Two 6204 ball bearings share a fixed axle in a free-running wheel hub. When the axle nut is tightened, their inner rings must be held apart so that the balls aren't squeezed.

The axle is 19.98 mm in diameter. Measured from its shoulder, the first bearing occupies 0 to 14 mm and the second 34 to 48 mm. The inner rings are 28.6 mm across outside, the outer rings start at 28.7 mm and turn, and the hub's bore between them is 41 mm. Allow 20 kN from the nut. The bearings are sealed, but damp can reach the space between them. Yearly need: 200.

The job is a plain sleeve in compression, 20 mm long, which is exactly the distance between the bearings. Length matters most. If the sleeve were short, the nut would load the balls through the hub's shoulders, so both ends are faced square. That alone doesn't hold the length: at a general tolerance of 0.2 mm either way, the sleeve could come out short and the balls would be squeezed. So I hold it to 20.00 to 20.05 mm over the plating, and ask the hub's designer for shoulders 19.95 to 20.00 mm apart. The sleeve is then never the shorter of the two, and at most 0.10 mm the longer. The model is drawn at 20 mm and carries the limits as a note for the drawing. The second bearing is pressed in by both rings until it meets the sleeve; its outer ring may stop up to 0.10 mm short of the hub's shoulder.

I turn it from cold-drawn 11SMnPb30 bar, which cuts cleanly and parts off without a fuss, and zinc plate it against damp.

The bore is 20.3 mm, so it slides over the axle with 0.32 mm of play and doesn't fight the bearings for alignment. The outside is 26 mm: it bears on the inner ring only and stays at least 1.19 mm inside the start of the turning outer ring, even when it hangs to one side by its play.

Chamfers of 0.3 mm leave an end face from 20.9 to 25.4 mm. The bearing's inner ring has a rounded corner of its own, 1 to 1.5 mm wide, so at worst the two touch only from 23 to 25.4 mm, or over 91 mm². The nut's 20 kN then makes 219 MPa. Drawn bar of this size yields at about 375 MPa, so it carries that 1.7 times over.

The model, in FreeCAD:

```python
"""Hub spacer. Its axis is z; z = 0 is its end on the first bearing, 14 mm from the axle's shoulder."""

import FreeCAD as App
import Part
from FreeCAD import Vector

HUB_LENGTH = 48
# For the drawing: length 20.00 to 20.05 over the plating; the hub's shoulders stand 19.95 to 20.00 apart
length = HUB_LENGTH - 28
edge = 0.3

outside = Part.makeCylinder(26 / 2, length)
inside = Part.makeCylinder(20.3 / 2, length)
spacer = outside.cut(inside)

rims = [e for e in spacer.Edges if isinstance(e.Curve, Part.Circle)]
result = spacer.makeChamfer(edge, rims)
Part.show(result)
```
